Please design the link between chest and arm of a hand-posed toy robot. Each toy has two, so 200,000 a year.

Datum is the socket's working centre, with x pointing out along the arm.
- Chest side: an ABS socket in two halves that close round your part. It is a sphere of 4.7 mm radius centred at x -0.17, with a lip 7.5 mm across at x 2.7 and a mouth flaring at 20°. The joint turns about x and swings 20° every way. It must hold its pose, at 15 to 40 mN m.
- Arm side: two halves that also close round your part. Their end wall runs from x 5.3 to 6.8 with a hexagonal hole 5.0 mm across flats. Behind it a chamber 7.1 mm across runs to x 9.

The arm must not turn on your part. Worst load: 90 N outward along x for 10 s.

Both ends are trapped by shells that close sideways, so the part can be one piece with a head at each end. Acetal slides well on the ABS socket.

The ball is 9.2 mm, 0.1 mm smaller in radius than its socket, and catches the lip by 0.86 mm all round. The stem is 5.2 mm, as thick as the flared mouth allows at 20° of swing. Behind the equator the ball gives way to a 6.1 mm spigot for an O-ring of 6 mm bore and 1.5 mm cord. The socket squeezes it by about 19%, which gives the friction and presses the ball on the lip.

Outboard, a 7.6 mm collar meets the arm. A hexagon 5.7 mm over its corners stops it turning, and a 6.9 mm head holds it in.

A slide cores the ball from behind, narrowing to about 1.7 mm in the stem. That leaves 19 mm², so 90 N gives 4.7 MPa.

The part in CadQuery (millimetres):

```python
"""Shoulder ball."""

import math
import cadquery as cq

WALL = 1.5
DRAFT = 1
PLAY = 0.1
CORD = 1.5
STRETCH = 0.1  # of a ring's bore on its seat
SHOULDER_BALL = (9.2, 5.2, 6, CORD, 1.3)
ARM_ROOT, SHOULDER_HEX = 5.3, 2.85
STUD_COLLAR, STUD_COLLAR_T = 7.6, 0.75  # diameter and thickness


def taper(length, draft=DRAFT):
    return abs(length) * math.tan(math.radians(draft))


def ball_stud(joint, collar, end):
    """Ball, stem and collar along x. The ball is whole where it bears; its O-ring sits on a spigot behind the equator."""
    d, stem, bore, cord, seat = joint
    spigot = (bore + STRETCH) / 2
    back, front = (-seat + 0.05, math.sqrt(d * d / 4 - (seat - 0.05) ** 2)), (math.sqrt(d * d - stem * stem) / 2, stem / 2)
    return (
        cq.Workplane("XY")
        .moveTo(*back)
        .threePointArc((0, d / 2), front)
        .lineTo(collar - 0.3, stem / 2)
        .lineTo(collar, stem / 2 + 0.3)
        .lineTo(collar + 0.05, STUD_COLLAR / 2)
        .lineTo(end - 0.12, STUD_COLLAR / 2)
        .lineTo(end, 0)
        .lineTo(-seat - cord - 0.1, 0)
        .lineTo(-seat - cord, spigot - 0.3)
        .lineTo(0.3 - seat - cord, spigot)
        .lineTo(-seat, spigot)
        .close()
        .revolve(360, (0, 0, 0), (1, 0, 0))
    )


def shoulder_core(root=-5):
    return (
        cq.Workplane("XY")
        .polyline([(root, 0), (root, 1.6 + taper(root - 0.5)), (0.5, 1.6), (1.6, 0.9), (6.6, 0.8), (6.6, 0)])
        .close()
        .revolve(360, (0, 0, 0), (1, 0, 0))
    )


head = ARM_ROOT + WALL + PLAY

# the head that the upper arm traps
head_profile = (
    cq.Sketch()
    .polygon([(head - 0.1, 0), (head + 1.7, 0), (head + 1.5, 3.45), (head + 0.05, 3.45), (head - 0.1, 0)])
    .vertices(">XY")
    .fillet(0.4)
    .reset()
)
trapped_head = cq.Workplane("XY").placeSketch(head_profile).revolve(360, (0, 0, 0), (1, 0, 0))

hexagon = (
    cq.Workplane("YZ")
    .workplane(offset=ARM_ROOT - 0.4)
    .polygon(6, 2 * SHOULDER_HEX)
    .extrude(WALL + 1.5)
)

stud = (
    ball_stud(SHOULDER_BALL, ARM_ROOT - STUD_COLLAR_T, ARM_ROOT)
    .union(trapped_head)
    .union(hexagon)
    .cut(shoulder_core())
)

result = stud
```
